- Anchors the screw of a cap that clamps a camera's side cover; on one side of the camera it also carries an idler gear.
- Datum: outer face of an aluminium prong, 5.5 thick, with a 6 mm hole right through.
- The prong's inner face is wet, and a turning housing passes 0.5 mm from it. The outer side must stay dry at 1 bar.
- Idler gear: 6 mm bore, 3 wide, from 0.6 to 3.6. Side load about 60 N.
- The cap's boss ends at 3.9. An M3 screw comes through it and reaches 1.5 below the datum.
- Screw pull: 1 kN, outward.
- 240 a year.

The pull is outward and the inner side has no room for a head, so only the fit in the hole can hold the post. I make that part 6.03 across, a press fit, and add retaining compound, which also seals the hole. Over 5.4 mm of length, 1 kN means 1000 / (π × 6 × 5.4) = 10 MPa of shear. The post ends 0.1 short of the wet face.

An 8 mm collar, 0.5 thick, sets the depth and keeps the gear off the prong. Above it a 5.96 journal carries the gear and ends at 3.6. Between collar and cap boss the gear has 0.4 of end play.

The M3 thread is 5.9 deep and goes down through the journal into the pressed part, which gives the screw 5.1 mm of grip. Stainless 303 resists the wet end and is quickly turned.

CAD program (build123d, mm):

```python
"""Idler post, its axis along z. The datum, the prong's outer face, lies at z = 32 (FORK_Y), and +z points outward."""

from functools import cache
from build123d import *

PITCH = {2: 0.4, 2.5: 0.45, 3: 0.5, 4: 0.7, 5: 0.8, 6: 1, 8: 1.25, 9: 0.5, 10: 1.5, 14: 0.5, 24: 1.5}  # M9, M14 and M24 are fine threads
PRESS = 0.03
RUN = 0.04
FORK_Y = 32
GAP_Y = 26.5
TILT_GEAR_Y = (32.6, 35.6)
X, Y, Z = Vector(1, 0, 0), Vector(0, 1, 0), Vector(0, 0, 1)
CUT = Mode.SUBTRACT


def on(side, level, *points):
    """Places on the face that looks toward side ("+y"), their z out of it. Points are (y, z), (x, z) or (x, y)."""
    k = "xyz".index(side[1])
    out = (X, Y, Z)[k] * (1 if side[0] == "+" else -1)
    return [Plane((*p[:k], level, *p[k:]), Y if k == 0 else X, out).location for p in points or [(0, 0)]]


def outline(*corners):
    """A polygon; a third number rounds that corner."""
    area = sum(p[0] * q[1] - q[0] * p[1] for p, q in zip(corners, corners[1:] + corners[:1]))
    with BuildSketch(mode=Mode.PRIVATE) as s:
        Polygon(*[c[:2] for c in corners[::1 if area > 0 else -1]], align=None)
        for c in corners:
            if len(c) > 2 and c[2]:
                fillet(s.vertices().sort_by_distance((*c[:2], 0))[0], c[2])
    return s.sketch


def spin(*profile, at=(Location(),), mode=Mode.ADD):
    """Revolves a profile of (radius, z) about the z of each place."""
    solid = revolve(Plane.XZ * outline(*profile), Axis.Z, mode=Mode.PRIVATE).solid()
    add([place * solid for place in at], mode=mode)


def stepped(start, steps, lead):
    """Half the section of diameters (d, to z) in a row, chamfered by lead at both ends (negative for a bore)."""
    points = []
    for d, end in steps:
        points += [(d / 2, start), (d / 2, end)]
        start = end
    (r0, z0), (r1, z1) = points[0], points[-1]
    if lead:
        points = [(r0 - lead, z0), (r0, z0 + abs(lead)), *points[1:-1], (r1, z1 - abs(lead)), (r1 - lead, z1)]
    return [(0, z0), *points, (0, z1)]


def shaft(start, *steps, lead=0.3, at=(Location(),)):
    spin(*stepped(start, steps, lead), at=at)


def bore(at, *steps, lead=0.0):
    """Stepped holes (d, to depth) into the faces at these places, their mouths chamfered by lead."""
    points = [(r, -z) for r, z in stepped(0, steps, 0)]
    if lead:
        points[1:2] = [(points[1][0] + lead, 0), (points[1][0], -lead)]
    spin(*points, at=at, mode=CUT)


def tapped(at, d, depth):
    """Blind threads, with the tap drill's hole beyond them."""
    bore(at, (d, depth), (d - PITCH[d], depth + 2 * PITCH[d]))


@cache
def make_idler_post():
    with BuildPart() as p:
        shaft(GAP_Y + 0.1, (6 + PRESS, FORK_Y), (8, TILT_GEAR_Y[0] - 0.1), (6 - RUN, TILT_GEAR_Y[1]))
        tapped(on("+z", TILT_GEAR_Y[1]), 3, 5.9)
    return p.part


result = make_idler_post()
```
